This rail joins the front and rear corners of a battery cabinet's welded base, at the left and at the right. With zero at mid-length on the lower outer edge, it fits between two corner posts at 358 mm to front and rear, and rests on their foot plates from 322 mm outward; the base is 60 mm high. Floor brackets or pallet bolts, M12, come up from below 20 mm inward of the outer face and 300 mm to front and rear. If only one full tray of 184 kg is in the cabinet and is drawn out, its centre hangs 408 mm before the front feet, and the two rear bolts, 679 mm behind those feet, must hold the cabinet down. A shove over concrete puts 1.4 kN on a foot, up to 155 mm below the rail's mid-height. Yearly need: 2,000, for dry rooms.

Bending from the feet and a firm hold for two floor bolts shape this rail. It is a channel of 2.5 mm S235, laser cut and bent, then welded between the posts and zinc plated with the base.

The channel is 60 mm high with 40 mm flanges and 716 mm long, the full distance between the posts. If it took a foot's shove alone, the section at a bolt hole would see 1.41 kN x 155 mm / 4,700 mm³ = 47 MPa, well under the 235 MPa yield.

The open side faces inward. The M12 weld nuts can so be set on the lower flange from inside, and the outer face stays plain. Their holes are 14.8 mm. Even without the cabinet's own weight to help, a drawn tray pulls each rear bolt with only 184 x 9.81 x 408 / 679 / 2 = 540 N.

A 10 mm hole at mid-length drains the plating bath.

CAD program (CadQuery, mm):

```python
"""Base side rail."""

import cadquery as cq

BOTH = (-1, 1)
DEPTH = 830
SKIN = 1.5
DOOR_DEPTH = 21
DOOR_GAP = 4
BODY_Y = (DEPTH - DOOR_DEPTH - DOOR_GAP) / 2
RETURN_PLAY = 1  # between the frame and each return of a side panel
FRAME_Y = BODY_Y - SKIN - RETURN_PLAY
BASE_W = 40
BASE_H, BASE_T = 60, 2.5
BASE_DRAIN = 10  # lets the plating bath run out
ANCHOR_Y = 300
ANCHOR_HOLE = 14.8
POST = 40
UPRIGHT_T = 2
POST_END = UPRIGHT_T + POST  # from the frame's corner to where the base rails begin
LENGTH = 2 * (FRAME_Y - POST_END)


def holes(mouths, d, depth):
    """Cutters for holes that go up from their mouths."""
    return cq.Workplane("XY").pushPoints(mouths).circle(d / 2).extrude(depth)


# The channel is bent with an inside radius of BASE_T
inside = (
    cq.Workplane("XY")
    .box(BASE_W - BASE_T, LENGTH, BASE_H - 2 * BASE_T, centered=(False, True, False))
    .edges("|Y and <X")
    .fillet(BASE_T)
    .translate((BASE_T, 0, BASE_T))
)

rail = (
    cq.Workplane("XY")
    .box(BASE_W, LENGTH, BASE_H, centered=(False, True, False))
    .edges("|Y and <X")
    .fillet(2 * BASE_T)
    .cut(inside)
    .cut(holes([(BASE_W / 2, 0)], BASE_DRAIN, BASE_T))
    .cut(holes([(BASE_W / 2, s * ANCHOR_Y) for s in BOTH], ANCHOR_HOLE, BASE_T))
)

result = rail
```
